Servo motor shaft; it carries rotor, brake hub and encoder wheel. Stations are in mm behind the mounting face.

- Coupling: 19 h6 from -35, key 6 x 6 x 25, M6 end thread.
- Seal for a 20 mm shaft, lip at 3, 0.4 tight; a 21 mm hole ahead of it.
- Bearing 20 x 12 at 8 to 20, fitted from the front, with a 1.2 mm circlip ahead.
- Rotor cores and balance rings: 22 mm bore, 29 to 87.
- Brake hub: 18 mm bore, 98.5 to 109.5, key 4 x 4 x 8, then a 1.2 mm circlip.
- Brake body: 20 mm bore, 116 to 137.
- Bearing 15 x 9 at 137.8 to 146.8.
- Encoder wheel: 8 mm bore, seated on the end face at 159.5 by an M3 screw.
- Loads: 245 N across at -22.5, 98 N along, 7.16 N m, 5000 rpm.
- 30,000 a year.

Every bored part slides on from one end or the other, so the steps fall both ways from a 26 mm collar between front bearing and rotor. The shaft is turned from C45 bar, the keyways are milled and the seats ground.

The largest bending moment is 245 N x 36.5 mm = 8.9 N m, at the front bearing. Even on the 19 mm circlip groove that is only 13 MPa, so the bearings and the coupling set the diameters, not strength.

The seal runs on a hardened land of 19.95 mm. It is 0.06 mm under the 20.01 mm bearing seat, so the bearing passes without scoring it. A 1 mm long taper from the 19 mm end opens the lip.

The rotor seat is 22.06 mm, a 0.06 mm press fit. That is far tighter than 7.16 N m needs, and the pressing force has to be tested. The brake hub's seat is 17.97 mm, a slip fit, since its key carries the torque. The neck through the brake is 17.8 mm, 1.1 mm clear all round.

CAD program (FreeCAD, mm):

```python
"""Shaft."""

import math
import FreeCAD as App
import Part
from FreeCAD import Vector

PITCH = {2.5: 0.45, 3: 0.5, 4: 0.7, 6: 1}
SEAL = (20, 28, 4)
SEAL_LEAD = 1
FRONT_BEARING, FRONT_BEARING_AT = (20, 42, 12, 27), 8  # 6004: bore, outside, width, inner ring
RETAINER_AT = FRONT_BEARING_AT + FRONT_BEARING[2]
BRACKET_AT = 137
STACK_AT = 32
STACK_LEN = 52
STACK_END = STACK_AT + STACK_LEN
CORE_BORE = 22
CORE_FIT = 0.06
BALANCE_T = 3
SHAFT_D, SHAFT_OUT, SHOULDER_AT = 19, 35, -3
KEY_W = 6
KEY_LEN = 25
KEY_FLOOR = 6
END_THREAD, END_DRILL, KEY_FIT = 20, 24, 0.02  # the keyways are P9
SEAT_FIT, COLLAR_STEP_D, SPACER_STEP_D, NECK_D = 0.01, 26, 21, 17.8
GROOVE_W = 1.3
RELIEF_DEPTH = 0.3
CLIP_GROOVE_D = 19
HUB_GROOVE_D = 17
LAND_D, LAND_END = SEAL[0] - 0.05, FRONT_BEARING_AT - GROOVE_W  # the seal's land, hardened and plunge ground, lies within 20 h11; the bearing passes it without scoring it
HUB_AT, HUB_LEN, HUB_BORE, HUB_PLAY = 98.5, 11, 18, 0.03  # a slip fit, which leaves the sintered hub free of hoop stress
HUB_CLIP_AT = HUB_AT + HUB_LEN + 0.1
HUB_KEY_W, HUB_KEY_LEN, HUB_KEY_FLOOR, HUB_KEY_AT = 4, 8, 6.5, HUB_AT + 1.8
STUB_D, STUB_END, STUB_THREAD, STUB_DRILL = 8, 159.5, 7, 9.5
REAR_BEARING, REAR_BEARING_AT = (15, 32, 9, 20.4), BRACKET_AT + 0.8  # 6002, whose shoulder must be 17 or more; it floats clear of the brake's back
WAVE_AT = REAR_BEARING_AT + REAR_BEARING[2]


def lean(length, angle):
    return length * math.tan(math.radians(angle))


def half_section(corners):
    """A half section (r, z) to revolve about z."""
    points = [Vector(r, 0, z) for r, z in corners]
    return Part.Face(Part.makePolygon(points + [points[0]]))


def tapped(d, thread, drilled):
    """A blind tapped hole from z = 0 along +z, with the drill's point."""
    core = (d - PITCH[d]) / 2
    section = half_section([(0, 0), (d / 2, 0), (d / 2, thread), (core, thread), (core, drilled), (0, drilled + lean(core, 31))])
    return section.revolve(Vector(0, 0, 0), Vector(0, 0, 1), 360)


CORE_AT, CORE_END = STACK_AT - BALANCE_T, STACK_END + BALANCE_T
SEAT_D, CORE_SEAT_D, HUB_SEAT_D = FRONT_BEARING[0] + SEAT_FIT, CORE_BORE + CORE_FIT, HUB_BORE - HUB_PLAY
REAR_SEAT_D, STUB_SEAT_D = REAR_BEARING[0] + SEAT_FIT, STUB_D - 0.01
NECK_AT = HUB_CLIP_AT + GROOVE_W + 2
SHAFT_STEPS = [(SHAFT_D, -SHAFT_OUT, SHOULDER_AT), (LAND_D, SHOULDER_AT, LAND_END), (SEAT_D, LAND_END, RETAINER_AT), (COLLAR_STEP_D, RETAINER_AT, CORE_AT),
               (CORE_SEAT_D, CORE_AT, CORE_END + 1), (SPACER_STEP_D, CORE_END + 1, HUB_AT), (HUB_SEAT_D, HUB_AT, NECK_AT), (NECK_D, NECK_AT, REAR_BEARING_AT),
               (REAR_SEAT_D, REAR_BEARING_AT, WAVE_AT), (STUB_SEAT_D, WAVE_AT, STUB_END)]
SHAFT_GROOVES = [(CLIP_GROOVE_D, LAND_END), (FRONT_BEARING[0] - 2 * RELIEF_DEPTH, RETAINER_AT - GROOVE_W), (CORE_BORE - 2 * RELIEF_DEPTH, CORE_AT),
                 (HUB_BORE - 2 * RELIEF_DEPTH, HUB_AT), (HUB_GROOVE_D, HUB_CLIP_AT), (REAR_BEARING[0] - 2 * RELIEF_DEPTH, REAR_BEARING_AT)]
SHAFT_CHAMFER, LOW_STEP = 0.4, 0.8
SHAFT_LEADS = {SHAFT_D: 2 * SHAFT_CHAMFER, LAND_D: SEAL_LEAD}  # longer lead-ins, for the coupling and for the seal's lip


def shaft_outline():
    """(r, z) from end to end, with a chamfer on the outer edge of each step; a low step is all chamfer."""
    radii, points = [0, *[d / 2 for d, _, _ in SHAFT_STEPS], 0], []
    for k, (d, start, end) in enumerate(SHAFT_STEPS):
        before, r, after = radii[k:k + 3]
        lead, trail = SHAFT_LEADS.get(d, SHAFT_CHAMFER), SHAFT_CHAMFER
        points += [(r - lead if r - before > LOW_STEP else before, start), (r, start + lead)] if r > before else [(r, start)]
        points += [(r, end - trail), (r - trail if r - after > LOW_STEP else after, end)] if r > after else [(r, end)]
    return [p for p, last in zip(points, [None, *points]) if p != last]


def keyway(width, floor, start, end, tight=0):
    """A way with round ends on the +x side, this much narrower than its key."""
    r = (width - tight) / 2
    low, high = start + r, end - r
    slot = Part.Wire([
        Part.LineSegment(Vector(floor, r, low), Vector(floor, r, high)).toShape(),
        Part.Arc(Vector(floor, r, high), Vector(floor, 0, end), Vector(floor, -r, high)).toShape(),
        Part.LineSegment(Vector(floor, -r, high), Vector(floor, -r, low)).toShape(),
        Part.Arc(Vector(floor, -r, low), Vector(floor, 0, start), Vector(floor, r, low)).toShape(),
    ])
    return Part.Face(slot).extrude(Vector(width, 0, 0))


END_KEYWAY = (KEY_W, KEY_FLOOR, -SHAFT_OUT - KEY_W, KEY_LEN - SHAFT_OUT)
HUB_KEYWAY = (HUB_KEY_W, HUB_KEY_FLOOR, HUB_KEY_AT, HUB_KEY_AT + HUB_KEY_LEN)


def washer(outside, bore, thickness):
    return Part.makeCylinder(outside / 2, thickness).cut(Part.makeCylinder(bore / 2, thickness))


section = half_section([(0, -SHAFT_OUT), *shaft_outline(), (0, STUB_END)])
shaft = section.revolve(Vector(0, 0, 0), Vector(0, 0, 1), 360)
for d, z in SHAFT_GROOVES:
    shaft = shaft.cut(washer(COLLAR_STEP_D + 2, d, GROOVE_W).translated(Vector(0, 0, z)))
for way in (END_KEYWAY, HUB_KEYWAY):
    shaft = shaft.cut(keyway(*way, KEY_FIT))
shaft = shaft.cut(tapped(6, END_THREAD, END_DRILL).translated(Vector(0, 0, -SHAFT_OUT)))
stub_hole = tapped(3, STUB_THREAD, STUB_DRILL)
stub_hole.Placement = App.Placement(Vector(0, 0, STUB_END), App.Rotation(Vector(1, 0, 0), 180))
shaft = shaft.cut(stub_hole)

result = shaft.removeSplitter()
Part.show(result)
```
